- What it does: walls off the moving lift at the rear of a plate store, while the front half of its turntable stays open to the operator.
- Datum: base centre at bench level; x right, y back, z up (mm).
- Stands on a deck at z 138, which spans |x| ≤ 315 from y −100 back. M4 threads at (−303, 155), (−303, 250), (303, −45) and (303, 155).
- A flat rear panel lies against it at y 303.5, held by M4 screws at x ±303, z 180, 510 and 840.
- A roof sheet, underside at z 878.5, is joined to its top edge for good.
- Turntable and racks sweep a radius of 261 about (−43, −40), up to z 702.
- A handler sweeps a radius of 97 about (214.5, 204.4). Lift gear fills x 200 to 293, from y −42 back.
- Wiped with ethanol. Quantity: 100 a year.

The lift gear on the right reaches forward to the turntable's axis, but the left side is free. A front square to the base would therefore cover half the racks or more. This front runs askew by 21°, from y −100 on the right to y 102 on the left, and passes 45 mm behind the axis.

The walls are one sheet of 1.5 mm DC01 steel, laser cut and bent, 740.5 mm high. The roof is welded on before powder coating. An opening 549 mm wide, up to z 800, lets the racks through with at least 13 mm at its sides. The strip left above it ties the two front posts together.

Flanges 20 mm wide turn inward at the rear edges and at the feet. The rear ones take pressed-in M4 nuts for the panel. The foot flanges have 5.5 mm holes, so the hood can be shifted square on the deck before it is tightened.

CAD program (OpenSCAD, mm):

```openscad
// Hood.

$fn = 96;
eps = 0.01;

CLEAR_M4 = 4.5;
CLINCH_M4 = 5.4;

HALF_W = 315;
HALF_D = 305;
SHEET = 1.5;
PAN_TOP = 126;
CHASSIS_T = 12;
CHASSIS_FRONT = -100;
DECK = PAN_TOP + CHASSIS_T;
HOOD_TOP = 880;
DOOR_TOP = 800;
SKEW = 21;
POST_R = 240;
POST_L = -286;
REVEAL = 7;
HOOD_LEFT = CHASSIS_FRONT + (POST_R - POST_L) * tan(SKEW);
HOOD_H = HOOD_TOP - SHEET - DECK;
HOOD_BACK = HALF_D - SHEET;
HOOD_FLANGE = 20;
HOOD_SCREWS = [[-303, 155], [-303, 250], [303, -45], [303, 155]];
PANEL_SCREWS = [for (x = [-303, 303], z = [180, 510, 840]) [x, z]];

hood_plan = [
    [-HALF_W, HOOD_BACK],
    [-HALF_W, HOOD_LEFT],
    [POST_L, HOOD_LEFT],
    [POST_R, CHASSIS_FRONT],
    [HALF_W, CHASSIS_FRONT],
    [HALF_W, HOOD_BACK]
];

flange = HALF_W - HOOD_FLANGE;
relief = 3 * SHEET;

// Sheet of thickness t with inside radii of t, lining the inside of a 2D outline.
module folded(t) {
    difference() {
        offset(r = -t) offset(r = 3 * t) offset(delta = -2 * t) children();
        offset(r = -2 * t) offset(r = 3 * t) offset(delta = -2 * t) children();
    }
}

module shell() {
    translate([0, 0, DECK])
        linear_extrude(HOOD_H)
            difference() {
                folded(SHEET) polygon(hood_plan);
                // open back between the flanges
                translate([-flange, HOOD_BACK - relief])
                    square([2 * flange, 2 * relief]);
            }
}

module door_opening() {
    width = (POST_R - POST_L) / cos(SKEW) - 2 * REVEAL;
    translate([(POST_L + POST_R) / 2, (HOOD_LEFT + CHASSIS_FRONT) / 2, DECK - eps])
        rotate([0, 0, -SKEW])
            translate([-width / 2, -2 * SHEET, 0])
                cube([width, 4 * SHEET, DOOR_TOP - DECK + eps]);
}

// Foot flange on the right-hand wall, between two values of y.
module foot(span) {
    translate([0, span[1], 0])
        rotate([90, 0, 0])
            linear_extrude(span[1] - span[0])
                intersection() {
                    folded(SHEET)
                        translate([-HALF_W, DECK])
                            square([2 * HALF_W, DOOR_TOP - DECK]);
                    translate([flange, DECK])
                        square([HOOD_FLANGE, 2 * relief]);
                }
}

module foot_relief(span) {
    translate([flange, span[0] - SHEET, DECK - eps])
        cube([HOOD_FLANGE + eps, span[1] - span[0] + 2 * SHEET, relief + eps]);
}

function foot_span(i) = [HOOD_SCREWS[i][1] - 12, HOOD_SCREWS[i + 1][1] + 12];

difference() {
    union() {
        difference() {
            shell();
            door_opening();
            mirror([1, 0, 0]) foot_relief(foot_span(0));
            foot_relief(foot_span(2));
        }
        // foot flanges
        mirror([1, 0, 0]) foot(foot_span(0));
        foot(foot_span(2));
    }

    for (p = HOOD_SCREWS)
        translate([p[0], p[1], DECK - eps])
            cylinder(d = CLEAR_M4 + 1, h = SHEET + 2 * eps);

    for (p = PANEL_SCREWS)
        translate([p[0], HOOD_BACK + eps, p[1]])
            rotate([90, 0, 0])
                cylinder(d = CLINCH_M4, h = SHEET + 2 * eps);
}
```
